The cover closes the back of a cycloidal gear case and carries an 80 mm wide angle housing with its motor. Zero is the case's rear face; sizes run rearward.

- Case: 96 mm bore, 3 mm deep, O-ring at its mouth. M4 threads on a 105 mm circle at 0, 60, 120, 240 and 300°, screwed from behind. Loose pins on a 92 mm circle end at -3.1 mm and must be kept in.
- Ten M6 bolts, heads 10 mm, and two 8 mm dowels, every 30° from 15° on a 126 mm circle, need room beside the cover.
- Turning inside: a flange of 82 mm to 9 mm, and its 42 mm hub to 12.5 mm.
- Angle housing: face at 19.5 mm, 55 mm spigot reaching forward to 15.7 mm, six M5 threads on a 66 mm circle from 30°, face O-ring of 74 mm bore. A 47 mm bearing shim needs backing at 15.5 mm.
- Torque from the motor 12 N m, rarely 20.
- 800 needed yearly.

Loads are light and nothing rolls on this part, so plain C45 will do, turned from both ends, then scalloped and drilled.

From the front, an 84 mm room with its floor at 10 mm leaves 1 mm round and behind the turning flange. A 44 mm bore clears the hub by 1 mm and still leaves a ledge to back the shim. The 55 mm pilot behind it takes the housing's spigot.

The M5 screws go in from inside, before the cover meets the case. Their heads sink 5 mm into the floor, flush, because the flange turns just in front of them, and 4.5 mm of steel remains underneath. The M4 heads sink 4.5 mm from behind.

The rim is 115 mm across. Twelve 14 mm scallops cut 1.5 mm into it and give each mounting bolt head 2 mm all round. The front spigot is 2.9 mm long, and its end face keeps the loose pins in.

The model, in CadQuery:

```python
"""Rear cover. z = 0 is the front end of its spigot, 2.9 mm ahead of the case's rear face, and z runs rearward.
Sizes that end in _AT are counted from the gear's output face, which puts the case's rear face at 56.5."""

import math
import cadquery as cq

INPUT_AT = 116  # input axis
EDGE, LEAD = 0.3, 0.5  # broken edge, lead-in chamfer
PLAY = 0.04  # on the diameter of turned pilots and slip fits
FLOAT = 0.1  # end play
CLEARANCE = {4: 4.3, 5: 5.5, 6: 6.6}  # ISO 273
COUNTERBORE = {4: 7.5, 5: 9.5}
COVER_AT = 56.5
COVER_BACK_AT = 70.5
PILOT_D = 115
SPIGOT_D = 96  # centres the cover in the case
SCREW_CIRCLE, CASE_SCREW = 105, 4
MOUNT_CIRCLE = 126
MOUNT_HOLES = 12
MOUNT_PLAIN_ANGLES = [(k + 0.5) * 360 / MOUNT_HOLES for k in range(MOUNT_HOLES)]
SCALLOP_D = 14  # room for the mounting bolts' heads
COVER_SCREW_ANGLES = (0, 60, 120, 240, 300)  # none at 180, the bottom, where the motor's mounting is in the key's way
COVER_SCREW_SINK = 4.5
COVER_ROOM_D, COVER_ROOM_AT, COVER_BORE = 84, 66.5, 44
DISC_W = 9
SPACER_W = 1.6
STAGE_AT = 33.5
STAGE_W = 2 * (DISC_W + 2 * FLOAT) + SPACER_W
STAGE_BACK_AT = STAGE_AT + STAGE_W
GEAR_BEARING = (25, 47, 16, 5.5, 14, (4.5, 11.5))  # double row angular contact 3005
SHIM_W = 1.5
GEAR_SHOULDER = 26.5
SEAT_END = GEAR_SHOULDER + GEAR_BEARING[2] + SHIM_W  # forward from the input axis: here the cover backs the bearing's shim
ELBOW_W = 80
ELBOW_AT = INPUT_AT - ELBOW_W / 2
ELBOW_PILOT_D = 55
ELBOW_CIRCLE, ELBOW_SCREW = 66, 5
ELBOW_SCREWS = 6
ELBOW_SCREW_ANGLE = 30
ELBOW_SCREW_SINK = 5

COVER_START = STAGE_BACK_AT + FLOAT
COVER_OUTSIDE = [
    (SPIGOT_D - PLAY, COVER_START), (SPIGOT_D - PLAY, COVER_AT), (PILOT_D, COVER_AT), (PILOT_D, COVER_BACK_AT),
    (ELBOW_W, COVER_BACK_AT), (ELBOW_W, ELBOW_AT)]
COVER_INSIDE = [
    (COVER_ROOM_D, COVER_START), (COVER_ROOM_D, COVER_ROOM_AT), (COVER_BORE, COVER_ROOM_AT), (COVER_BORE, INPUT_AT - SEAT_END),
    (ELBOW_PILOT_D, INPUT_AT - SEAT_END), (ELBOW_PILOT_D, ELBOW_AT)]


def half_section(outside, inside):
    """The closed half section between two walls, with z counted from the piece's own front face."""
    points = [(d / 2, z - outside[0][1]) for d, z in [*outside, *reversed(inside)]]
    return cq.Workplane("XZ").polyline(points).close()


def top(z):
    return cq.Workplane("XY", origin=(0, 0, z))


def underside(z):
    return cq.Workplane(cq.Plane(origin=(0, 0, z), xDir=(1, 0, 0), normal=(0, 0, -1)))


def polar(circle, angles):
    return [(circle / 2 * math.cos(math.radians(a)), circle / 2 * math.sin(math.radians(a))) for a in angles]


def spaced(count, start=0):
    return [start + k * 360 / count for k in range(count)]


COVER_POINTS = polar(SCREW_CIRCLE, COVER_SCREW_ANGLES)
ELBOW_POINTS = polar(ELBOW_CIRCLE, spaced(ELBOW_SCREWS, ELBOW_SCREW_ANGLE))

smallest, largest = cq.selectors.RadiusNthSelector(0), cq.selectors.RadiusNthSelector(-1)

cover = half_section(COVER_OUTSIDE, COVER_INSIDE).revolve(360, (0, 0, 0), (0, 1, 0))

# Spigot, flange and elbow seat edges, then the lead-ins of the elbow's pilot and the bore
cover = (
    cover.faces("<Z").edges().chamfer(EDGE)
    .edges(largest).chamfer(EDGE)
    .faces(">Z").edges(largest).chamfer(EDGE)
    .faces(">Z").edges(smallest).chamfer(LEAD)
    .edges(smallest).edges("<Z").chamfer(LEAD)
)

cover = (
    cover.copyWorkplane(top(COVER_BACK_AT - COVER_START))
    .pushPoints(polar(MOUNT_CIRCLE, MOUNT_PLAIN_ANGLES))
    .hole(SCALLOP_D)
)
cover = (
    cover.copyWorkplane(top(COVER_BACK_AT - COVER_START))
    .pushPoints(COVER_POINTS)
    .cboreHole(CLEARANCE[CASE_SCREW], COUNTERBORE[CASE_SCREW], COVER_SCREW_SINK)
)
cover = (
    cover.copyWorkplane(underside(COVER_ROOM_AT - COVER_START))
    .pushPoints(ELBOW_POINTS)
    .cboreHole(CLEARANCE[ELBOW_SCREW], COUNTERBORE[ELBOW_SCREW], ELBOW_SCREW_SINK)
)

result = cover
```
